This part carries a 300 W servomotor on a robot arm and holds its front bearing. Positions are in mm behind the mounting face; angles run anticlockwise from the right, as seen from behind.

- Arm: 70 h7 register, 3 high; four M5 on a 90 circle at 45°, heads behind the face; face 76 square, 100 over the corners.
- Shaft seal 30 × 7 starting at −2.5; gear oil in front.
- Bearing 40 × 12 starting at 9, held both ways: 165 N across, 49 N along.
- Shaft: 17 in the bearing; its circlip, 1 thick, lies at 8 and is fitted from the front, before the seal.
- Stator frame at 34: spigot 68.96, 2.5 high. Four M4 bolts at radius 37.5, at 59° and every 90°, tips at 8.5. Two 2.5 dowels at that radius, at 21° and 249°, stand out 9.
- The winding, 64 across, reaches forward to 29.6, and to 24 outside radius 29.
- Torque 2.9 N m. 5,000 a year.

Seal, bearing and register must share one axis, and the winding needs a deep room round the bearing. At 5,000 a year I die-cast this in A380 with about 0.5 mm of stock on the machined faces, then turn it from both ends.

A 3.5 mm wall joins the rim to a central boss. The boss ends at 25, inside the ring of the winding that comes further forward. The bearing seat is 39.98, a light press, between a shoulder at 9 and a circlip groove of 42.5 × 1.85 at 21.

Behind the 6.5 mm flange, a channel along each corner leaves 6.5 mm round the screw's axis for an M5 head. The ears beside the channels take the tie bolts. Their threads start at 17 and are blind, so no oil gets in; 8.5 mm of bolt engages, twice its diameter. The other ears are cored out to save metal. Dowel holes are 2.6 wide and 10 deep. Outside draft is 0.9°, inside 2°.

CAD program (CadQuery, mm):

```python
"""Front bracket."""

import math
import cadquery as cq

DRAFT = 0.9  # outside faces
STOCK = 0.5  # on faces that are machined
CAST_R = 0.5  # in the corners of cored pockets
SQUARE = 76
HALF = SQUARE / 2
LAND = 25.3  # half the width of each side between the channels
BEVEL = 3.7  # in the floor of a channel
EDGE_R = 1.5
FLANGE_T = 6.5
FLANGE_CORNERS, FLANGE_BLEND = 100, 3
MOUNT_PCD, MOUNT_HOLE = 90, 5.5
PILOT_D, PILOT_H = 70, 3
CHAMFER = 0.4
BRACKET_L = 34
SPIGOT_D = 69
RECESS_DEPTH = 2.8
ROOM_D, LOBE_D, LOBE_NECK = 67.8, 7.4, 5
TIE_R = 37.5
TIE_ANGLE = 59
TIE_ANGLES = [TIE_ANGLE + 90 * k for k in range(4)]
SPARE_ANGLES = [90 - TIE_ANGLE + 90 * k for k in range(4)]
TIE_BOSS_AT, TIE_THREAD, TIE_DRILLED = 17, 10, 12
DOWEL_ANGLES = (21, 249)
DOWEL_HOLE = 2.6
DOWEL_DEPTH = 10
FRONT_WALL = (2.5, 6)
FRONT_DISH = (39, 65.6)
FRONT_DRAFT = 2
SEAL_D, SEAL_W, SEAL_AT = 30, 7, -2.5
LIP_D, RELIEF_D, RELIEF_AT = 27, 34, 6
FRONT_BEARING = (17, 40, 12)
FRONT_BEARING_AT = 9
BORE_GROOVE_D = 42.5
BORE_GROOVE_W = 1.85
FRONT_BOSS_D, FRONT_BOSS_END = 49, 25
FRONT_SEAT_D = FRONT_BEARING[1] - 0.02  # N6


def tan(angle):
    return math.tan(math.radians(angle))


def polar(radius, angle):
    return radius * math.cos(math.radians(angle)), radius * math.sin(math.radians(angle))


def turned(*points):
    """A solid of (radius, z) points, revolved about z."""
    return cq.Workplane("XZ").polyline(points).close().revolve(360, (0, 0, 0), (0, 1, 0))


def drilled(d, depth, thread=0.0, thread_depth=0.0):
    """A blind hole down from z = 0, with its drill point and its thread."""
    mouth = [(thread / 2, 0), (thread / 2, -thread_depth), (d / 2, -thread_depth)] if thread else [(d / 2, 0)]
    return turned((0, 0), *mouth, (d / 2, -depth), (0, -depth - d / 2 / tan(70)))


def body_corners():
    """The corners of the body section, anticlockwise."""
    h, w = HALF, LAND
    quarter = [(h, w), (w + BEVEL, w), (w, w + BEVEL), (w, h)]
    turns = (lambda x, y: (x, y), lambda x, y: (-y, x), lambda x, y: (-x, -y), lambda x, y: (y, -x))
    return [turn(*corner) for turn in turns for corner in quarter]


def body_outline():
    corners = body_corners()
    return cq.Sketch().polygon(corners + corners[:1]).vertices(">X or <X or >Y or <Y").fillet(EDGE_R)


def lobe_core(z, depth, draft):
    """The pocket of the ear on +x, from z to its rounded floor."""
    return (
        cq.Workplane("XY", origin=(0, 0, z))
        .center(TIE_R - LOBE_NECK / 2, 0)
        .slot2D(LOBE_NECK + LOBE_D, LOBE_D)
        .extrude(depth, taper=draft)
        .faces("<Z")
        .edges()
        .fillet(CAST_R)
    )


DOWELS = [polar(TIE_R, angle) for angle in DOWEL_ANGLES]


def spigot_recess():
    floor = BRACKET_L - RECESS_DEPTH
    return turned(
        (0, BRACKET_L), (SPIGOT_D / 2 + 0.3, BRACKET_L), (SPIGOT_D / 2, BRACKET_L - 0.3), (SPIGOT_D / 2, floor), (0, floor)
    )


def front_bracket_casting():
    front, back = -PILOT_H - STOCK, BRACKET_L + STOCK
    dish, wall = FRONT_WALL
    seal_end, lean = SEAL_AT + SEAL_W, tan(FRONT_DRAFT)
    base = cq.Workplane("XY", origin=(0, 0, -STOCK))
    casting = base.placeSketch(body_outline()).extrude(back + STOCK, taper=DRAFT)
    flange = (
        cq.Sketch()
        .rect(SQUARE, SQUARE)
        .circle(FLANGE_CORNERS / 2, mode="i")
        .vertices()
        .fillet(FLANGE_BLEND)
    )
    casting = casting.union(base.placeSketch(flange).extrude(FLANGE_T + STOCK, taper=DRAFT))
    casting = casting.union(turned((0, front), (PILOT_D / 2 + 0.4, front), (PILOT_D / 2 + 0.6, -STOCK), (0, -STOCK)))
    # dish between pilot and seal boss
    a, b = FRONT_DISH[0] / 2, FRONT_DISH[1] / 2
    casting = casting.cut(
        turned((a - 0.5, front), (b, front), (b - 0.5, dish - 1), (b - 1.5, dish), (a + 1, dish), (a, dish - 1))
    )
    # room for the end turns, round the bearing boss
    for angles, floor in ((SPARE_ANGLES, wall - 0.5), (TIE_ANGLES, TIE_BOSS_AT)):
        core = lobe_core(back, floor - back, FRONT_DRAFT)
        for angle in angles:
            casting = casting.cut(core.rotate((0, 0, 0), (0, 0, 1), angle))
    tie_core = turned((0, wall), (1.15, wall), (1.6, TIE_BOSS_AT), (0, TIE_BOSS_AT))
    for angle in TIE_ANGLES:
        casting = casting.cut(tie_core.translate((*polar(TIE_R, angle), 0)))
    room, boss, seat = ROOM_D / 2, FRONT_BOSS_D / 2, FRONT_BEARING[1] / 2
    return casting.cut(turned(
        (0, front), (SEAL_D / 2 - 0.3, front), (SEAL_D / 2 - 0.7, seal_end - STOCK), (LIP_D / 2 - 0.6, seal_end - STOCK),
        (LIP_D / 2 - 0.4, RELIEF_AT + STOCK), (RELIEF_D / 2 - 0.6, RELIEF_AT + STOCK), (RELIEF_D / 2 - 0.4, FRONT_BEARING_AT + STOCK),
        (seat - 0.8, FRONT_BEARING_AT + STOCK), (seat - 0.25, FRONT_BOSS_END), (boss - lean * (FRONT_BOSS_END - wall), FRONT_BOSS_END),
        (boss, wall + 1), (boss + 1, wall), (room - lean * (back - wall) - 1, wall), (room - lean * (back - wall - 1), wall + 1),
        (room, back), (0, back)))


PILOT_PROFILE = [(PILOT_D / 2 - CHAMFER, -PILOT_H), (PILOT_D / 2, -PILOT_H + CHAMFER), (PILOT_D / 2, 0)]
SEAL_PROFILE = [(SEAL_D / 2 + CHAMFER, -PILOT_H), (SEAL_D / 2, -PILOT_H + CHAMFER), (SEAL_D / 2, SEAL_AT + SEAL_W), (LIP_D / 2, SEAL_AT + SEAL_W)]
SEAT_PROFILE = [(LIP_D / 2, RELIEF_AT), (RELIEF_D / 2, RELIEF_AT), (RELIEF_D / 2, FRONT_BEARING_AT), (FRONT_SEAT_D / 2, FRONT_BEARING_AT),
                (FRONT_SEAT_D / 2, FRONT_BOSS_END - CHAMFER), (FRONT_SEAT_D / 2 + CHAMFER, FRONT_BOSS_END)]
BORE_GROOVE_AT = FRONT_BEARING_AT + FRONT_BEARING[2]

far = FLANGE_CORNERS
bracket = (
    front_bracket_casting()
    .cut(turned((0, -PILOT_H), *PILOT_PROFILE, (far, 0), (far, -10), (0, -10)))
    .cut(turned((0, -PILOT_H), *SEAL_PROFILE, *SEAT_PROFILE, (0, FRONT_BOSS_END)))
    .cut(cq.Workplane("XY", origin=(0, 0, BORE_GROOVE_AT)).circle(BORE_GROOVE_D / 2).extrude(BORE_GROOVE_W))
    .cut(cq.Workplane("XY", origin=(0, 0, BRACKET_L)).rect(far, far).extrude(10))
    .cut(spigot_recess())
    .cut(cq.Workplane("XY").polarArray(MOUNT_PCD / 2, 45, 360, 4).circle(MOUNT_HOLE / 2).extrude(FLANGE_T))
)
tie_hole = drilled(3.3, TIE_DRILLED, 4, TIE_THREAD)
for angle in TIE_ANGLES:
    bracket = bracket.cut(tie_hole.translate((*polar(TIE_R, angle), TIE_BOSS_AT)))
dowel_hole = drilled(DOWEL_HOLE, DOWEL_DEPTH)
for spot in DOWELS:
    bracket = bracket.cut(dowel_hole.translate((*spot, BRACKET_L)))

result = bracket
```
